- Brings a belt's drive into a robot's wrist. The same shaft serves two places in each robot.
- Datum: the wrist's centre; distances run outward along the shaft.
- Two 688 bearings (8 × 16 × 5) fill 31.5 to 41.5. Their inner rings must be gripped.
- A belt pulley with an 8 mm bore sits from 42 to 50, held by a set screw.
- At the inner end, one place takes a mitre gear, bore 8, with its back at 18 and a set screw at 15.5 from the gear's apex at the datum, so 15.5 along the shaft. The other takes a reducer's input hub, with a flatted 8 mm bore, from 18 down to 9.6; the first 0.5 of the bore, from 18 to 17.5, is round. The hub must be clamped endwise.
- Torque 0.16 N m, 0.43 at peak; 3,000 rpm, both ways.
- 600 a year.

Bores set the diameters here, not strength: 0.43 N m in an 8 mm shaft gives 4 MPa. I turn it from 42CrMo4 and grind the seats, because the fits have to be true at 3,000 rpm.

The shaft runs from 10 to 50. Its middle, from 18 to 31.5, is 10 across. One shoulder stops the bearings, whose inner rings are 10.6 outside. The other backs the gear or the reducer's hub.

The outer seat is 8.009, so that it grips the inner rings. The inner end is a plain 8, so gear and hub slide on.

Each end has a flat 0.5 deep. Set screws bear on it without raising a burr on the round, and it drives the flatted hub. An M4 thread in the inner end takes a screw and washer. The shaft stops 0.4 short of the hub's end, so the washer clamps the hub and not the shaft. Where the gear is fitted, the thread stays empty.

The model, in CadQuery:

```python
"""Wrist shaft."""

import cadquery as cq

STOCK = 2
PITCH = {4: 0.7}
SHAFT_TIGHT = 0.009
BEARINGS = {688: (8, 10.6, 16, 5)}  # bore, inner ring, outside, width
MOTOR_SHAFT = 8
SHAFT_FLAT = 0.5
MOTOR_NOSE = {50: 14}
MITRE_BACK = 18
FORK_OUT = 42
WRIST_MOTOR_Y = 36

SHAFT_BEARINGS = (0.5, 0.5 + BEARINGS[688][3])
TRUNNION_LIP = SHAFT_BEARINGS[1] + BEARINGS[688][3]
WRIST_SHAFT_ENDS = (10, WRIST_MOTOR_Y + MOTOR_NOSE[50])

z0, z1 = WRIST_SHAFT_ENDS
shoulder = FORK_OUT - TRUNNION_LIP
edge = 0.3
r_mitre, r_collar, r_tight = MOTOR_SHAFT / 2, 10 / 2, (MOTOR_SHAFT + SHAFT_TIGHT) / 2

# The outside of the turned piece as points (r, z), with its free edges broken
result = (
    cq.Workplane("XZ")
    .polyline([
        (0, z0),
        (r_mitre - edge, z0), (r_mitre, z0 + edge), (r_mitre, MITRE_BACK),
        (r_collar - edge, MITRE_BACK), (r_collar, MITRE_BACK + edge),
        (r_collar, shoulder - edge), (r_collar - edge, shoulder),
        (r_tight, shoulder), (r_tight, z1 - edge), (r_tight - edge, z1),
        (0, z1),
    ])
    .close()
    .revolve(360, (0, 0, 0), (0, 1, 0))
)

# Flats for the set screws at both ends
for low, high in ((4, MITRE_BACK - 0.4), (FORK_OUT + 1, z1 + 6)):
    flat = (
        cq.Workplane("YZ", origin=(MOTOR_SHAFT / 2 - SHAFT_FLAT, 0, (low + high) / 2))
        .rect(16, high - low)
        .extrude(SHAFT_FLAT + 2 * STOCK)
    )
    result = result.cut(flat)

# Tapped hole in the lower end
d, depth = 4, 8
core = (d - PITCH[d]) / 2
tap = (
    cq.Workplane("XZ", origin=(0, 0, z0))
    .polyline([
        (0, -STOCK), (d / 2, -STOCK), (d / 2, depth), (core, depth),
        (core, depth + 2 * PITCH[d]), (0, depth + 2 * PITCH[d] + 0.6 * core),
    ])
    .close()
    .revolve(360, (0, 0, 0), (0, 1, 0))
)
result = result.cut(tap)
```
